A robot car of 1 kg has no springs, so its tyres are all that softens floor joints and hard landings. All four wheels use the same one.

- Outside: 65 mm across and 26 mm wide.
- Rim: a 49 mm bed between two flanges, 52 mm across and 1.5 mm thick, at the edges of a 26 mm width. Two opposite keys cross the bed, 5 mm wide and 1.2 mm high.
- A driven wheel passes on 0.08 N·m at most, without slip on the rim.
- Landing load: 30 N on one tyre.
- Floors: school linoleum, wood, short carpet. Good grip is wanted.
- A technician changes worn ones by hand, without glue.
- Quantity: 8,000 a year.

Without springs or air, the softness has to come from a hollow section. The tyre is pressed in natural rubber, which grips well and stretches enough to be stripped off the core that forms its inside. Four mould sectors form the tread.

The casing is 2.5 mm thick at tread and sides. The beads measure 48 mm, so they stay stretched 2% on the 49 mm bed. Pulling them over the 52 mm flanges takes 8%, which hands can do. The sides close round the flanges' edges and end flush with their outer faces.

Notches in the beads fit the rim's keys. At stall these carry at most 0.08 / 0.0245 = 3.3 N, so drive does not depend on the beads' grip.

Tread grooves are 0.8 mm deep and leave 1.7 mm of rubber beneath. There are three rings, with 36 hooked cross grooves on each side and 72 notches on each shoulder.

CAD program (FreeCAD, mm):

```python
"""Tyre. A hollow casing with three ring grooves, hooked cross grooves and notched shoulders."""

import FreeCAD as App
import Part
from FreeCAD import Vector
from math import cos, radians, sin, tan

SIDES = (-1, 1)  # left, right
TYRE_D, WHEEL_W = 65, 26
RIM_R = 26
BED_R = 24.5
FLANGE_T = 1.5
TYRE_WALL, TYRE_STRETCH, TREAD_DEPTH, GROOVE_W, GROOVE_PITCH, TREAD_BLOCKS = 2.3, 0.5, 0.8, 0.9, 2.6, 36
BED_KEY_W, BED_KEY_H = 5, 1.2  # two keys in the bed drive the tyre


def outline(points):
    """A closed polygon."""
    return Part.makePolygon(points + points[:1])


def pad(y, z, x, draft):
    """A rectangular pad or pocket, full size at x[0], that narrows toward x[1] by the draft."""
    lean = abs(x[1] - x[0]) * tan(radians(draft))
    return Part.makeLoft([outline([Vector(at, y[0] + i, z[0] + i), Vector(at, y[1] - i, z[0] + i),
                                   Vector(at, y[1] - i, z[1] - i), Vector(at, y[0] + i, z[1] - i)])
                          for i, at in zip((0, lean), x)], True, True)


def bed_keys(low, high):
    return [pad((-BED_KEY_W / 2, BED_KEY_W / 2), (low, high), (s * (BED_R - 0.8), s * (BED_R + BED_KEY_H)), 5)
            for s in SIDES]


def polar(shapes, count):
    """Copies of the shapes, evenly spaced around the Z axis."""
    return [shape.rotated(Vector(0, 0, 0), Vector(0, 0, 1), k * 360 / count) for k in range(count) for shape in shapes]


def shoulder(s):
    """The rounded shoulder on one side of the tread."""
    x, z, radius = r - 2.2, half - 2.1, 2.1
    return Part.Arc(Vector(x + radius, 0, s * z),
                    Vector(x + radius * cos(radians(45)), 0, s * (z + radius * sin(radians(45)))),
                    Vector(x, 0, s * half)).toShape()


r, half, bead = TYRE_D / 2, WHEEL_W / 2, BED_R - TYRE_STRETCH
seat, inner = half - FLANGE_T, r - TYRE_WALL - 0.2
w = GROOVE_W

inside = [(r - 2.2, half), (RIM_R + 0.1, half - 0.2), (RIM_R + 0.1, seat + 0.1), (bead, seat), (bead, seat - 2), (RIM_R + 0.6, seat - 2),
          (RIM_R + 1.6, half - TYRE_WALL - 0.2), (inner - 1.2, half - TYRE_WALL - 0.2), (inner, half - TYRE_WALL - 1.6)]
inside += [(x, -z) for x, z in reversed(inside)]

outside = [(r - 0.1, 2.1 - half), (r, -6)]
for k in (-1, 0, 1):
    low, high = k * GROOVE_PITCH - w / 2, k * GROOVE_PITCH + w / 2
    outside += [(r, low), (r - TREAD_DEPTH, low), (r - TREAD_DEPTH, high), (r, high)]
outside += [(r, 6), (r - 0.1, half - 2.1)]

inside_wire = Part.makePolygon([Vector(x, 0, z) for x, z in inside])
outside_wire = Part.makePolygon([Vector(x, 0, z) for x, z in outside])
profile = Part.Wire(inside_wire.Edges + [shoulder(-1)] + outside_wire.Edges + [shoulder(1)])
tyre = Part.Face(profile).revolve(Vector(0, 0, 0), Vector(0, 0, 1), 360)
tyre = tyre.cut(bed_keys(-half, half)).removeSplitter()

hook = [(-1.6, 4), (-1.6, 7.3), (0.6, 7.9), (1, 10), (1 + w, 10), (0.5 + w, 7.2), (-1.6 + w, 6.6), (-1.6 + w, 4)]
hooks = [Part.Face(outline([Vector(r - TREAD_DEPTH, s * y, s * z) for y, z in hook])).extrude(Vector(2, 0, 0))
         for s in SIDES]
notch = [(r - 0.6, half - 2.3), (r + 1, half - 2.3), (r + 1, half + 1), (r - 2, half + 1), (r - 2, half - 0.6)]
notches = [Part.Face(outline([Vector(x, -w / 2, s * z) for x, z in notch])).extrude(Vector(0, w, 0))
           for s in SIDES]
tyre = tyre.cut(polar(hooks, TREAD_BLOCKS)).removeSplitter()
tyre = tyre.cut(polar(notches, 2 * TREAD_BLOCKS)).removeSplitter()

result = tyre
Part.show(result)
```
